Some customers will add an hour meter to the control panel later. Until then its place needs a neat cover. The panel isn't cut there; it has just two M4 threads, 42 mm apart on a level line.

From the midpoint between the threads there is free room of 55 mm to the left (key switch), 66 to the right (push button), 50 down (pendant hook) and 71 up (panel edge). The cover carries no load. It is wiped daily with a damp cloth and must not catch it, and it should match the painted panel. One per machine makes 20 a year.

This is a flat plate with two holes. It is laser-cut from 2 mm DC01, the cabinet's own sheet, so it can be cut beside larger blanks and powder-coated in the panel's colour.

Width follows from the screws: threads 42 mm apart with 7.6 mm button heads span just under 50 mm, and 54 leaves a 2 mm rim outside them. The height is 56 mm. That keeps 28 mm from every neighbour on the left and at least 22 below, enough for a cloth and a finger. The two 4.5 mm holes give M4 screws room for the coating and for small errors in the threads. The plate lies flat on the panel, without a fold or a gap behind it.

The model, in build123d:

```python
"""Meter blank."""

from types import SimpleNamespace as Size
from build123d import *

CAB = Size(mid=445, w=752, front=58, back=600, floor=470, top=1550, t=2, margin=30, plinth=(40, 20), plinths=(90, 500), eyes=326, eye_y=350)
BLANK = Size(w=54, h=56, at=(60, 228), screws=42)
CLEAR = {3: 3.4, 4: 4.5, 5: 5.5, 6: 6.6, 8: 9, 10: 11, 12: 13.5, 16: 17.5, 20: 22}
ADD = Mode.ADD
CUT = Mode.SUBTRACT
CENTRE = [(0, 0)]


def rod(d, z0, z1, plane=Plane.XY, at=CENTRE, mode=ADD, bore=0):
    with BuildSketch(plane.offset(z0)) as circles:
        with Locations(*at):
            Circle(d / 2)
            if bore:
                Circle(bore / 2, mode=CUT)
    extrude(circles.sketch, z1 - z0, plane.z_dir, mode=mode)


def block(w, h, z0, z1, plane=Plane.XY, at=CENTRE, mode=ADD, r=0):
    with BuildSketch(plane.offset(z0)) as outline:
        with Locations(*at):
            RectangleRounded(w, h, r) if r else Rectangle(w, h)
    extrude(outline.sketch, z1 - z0, plane.z_dir, mode=mode)


def pierce(holes, t, plane=Plane.XY):
    for size, at in holes:
        if isinstance(size, tuple):
            block(*size, 0, t, plane, at, CUT, r=min(min(size) / 2 - 0.5, 6))
        else:
            rod(size, 0, t, plane, at, CUT)


def shifted(points, at):
    return [(x + at[0], y + at[1]) for x, y in points]


def pair(apart, at, upright=False):
    return shifted([(0, i * apart / 2) if upright else (i * apart / 2, 0) for i in (-1, 1)], at)


w = BLANK.w
h = BLANK.h
t = CAB.t
holes = [(CLEAR[4], pair(BLANK.screws, (0, 0)))]
r = 2

with BuildPart() as flat:
    block(w, h, 0, t, r=r)
    pierce(holes, t)

result = flat.part
```
